When a child pushes a toy car by hand, this hub must let its wheel slip against the gear train at 50 to 60 mN m, and drive it below that. It is pressed on a 3 mm steel axle, to which a knurl adds about 0.15 mm, against a shoulder at z 0, z pointing to the wheel. Facing it at z 0 is an acetal gear that can back off 0.8 mm against a spring of 3.8 N, rising to 4.7; the gear's face will be shaped to match, between radii 3 and 6.1 mm. The gear slides on the axle's 4 mm shank, and meshes with a pinion at a radius of 9 mm. There is room 16 mm across up to z 2.1, then 7.4 mm in a fixed cover up to a thrust face at z 6.95 with a 4.1 mm hole, which stops a 70 N pull on the wheel. Cars use two each, 200,000 a year.

The gear may only move 0.8 mm, so the face teeth are 0.8 mm high. There are six, between radii 3.4 and 5.7 mm, with 45° flanks that drive the same both ways and climb out under load.

Without friction, 4.7 N at a mean radius of 4.55 mm would slip at only 21 mN m. Friction on dry flanks, at 0.2 to 0.3 for acetal on acetal, brings that to 32 to 40 mN m, which is still too little. The rest has to come from the gear's drag on its shank and on the pinion's teeth as it backs off; each is pressed with the torque divided by 8.5 mm. With a friction of 0.2 everywhere the clutch slips at 47 mN m, with 0.25 at 65, and with 0.3 only at 99. Just about 0.21 to 0.24 gives 50 to 60, so the hub as drawn misses the need over most of that range, and another spring alone would only move the band. The flanks, and the gear's pockets with them, must be laid flatter, at 30° to the plate, with a spring that rises to 9.3 N. That narrows the spread to 46 to 68 mN m; 50 to 60 then still takes a friction of about 0.23 to 0.27, which tests must show that the parts keep. The flanks must stay dry, and the slip torque has to be tested before the spring is fixed.

Acetal stands this rubbing and moulds small teeth cleanly. The teeth stand on a plate 12 mm across and 1.8 mm thick, which clears the cover by 0.3 mm. Behind it a 6.4 mm neck runs to z 6.8. That gives a long grip on the axle in a 2.96 mm bore, and leaves 0.15 mm of end play at the thrust face. A 70 N pull there presses on about 19 mm², or 3.7 MPa.

The model, in OpenSCAD:

```openscad
// Clutch hub.

$fn = 96;

PIN_DRAFT = 0.6;
AXLE_D = 3;
PRESS = 0.04;
HUB_D = 6.4;
CLUTCH_D = 12;
CLUTCH_T = 1.8;
CLUTCH_L = 6.8;
DOGS = 6;
DOG_H = 0.8;
DOG_TIP = 0.3;
DOG_R = [3.4, 5.7];
LEAD_IN = 0.2;
eps = 0.01;

// How far a wall of that height moves over at that angle.
function lean(height, angle) = abs(height) * tan(angle);

// The flange and the drafted boss, with the axle's bore and the chamfer at its mouth.
module body() {
    bore_r = (AXLE_D - PRESS) / 2;
    rotate_extrude()
        polygon([
            [bore_r + LEAD_IN, 0],
            [CLUTCH_D / 2, 0],
            [CLUTCH_D / 2, CLUTCH_T],
            [HUB_D / 2 + lean(CLUTCH_L - CLUTCH_T, PIN_DRAFT), CLUTCH_T],
            [HUB_D / 2, CLUTCH_L],
            [bore_r, CLUTCH_L],
            [bore_r, LEAD_IN]
        ]);
}

// The clutch's radial face teeth, with flanks at 45 degrees, which point down from z = 0.
module dogs() {
    half = DOG_TIP / 2;
    for (k = [0 : DOGS - 1])
        rotate(360 * k / DOGS)
            translate([DOG_R[0], 0, 0])
                rotate([90, 0, 90])
                    linear_extrude(DOG_R[1] - DOG_R[0])
                        polygon([
                            [-half, -DOG_H],
                            [half, -DOG_H],
                            [half + DOG_H, 0],
                            [half + DOG_H, eps],
                            [-half - DOG_H, eps],
                            [-half - DOG_H, 0]
                        ]);
}

union() {
    body();
    dogs();
}
```
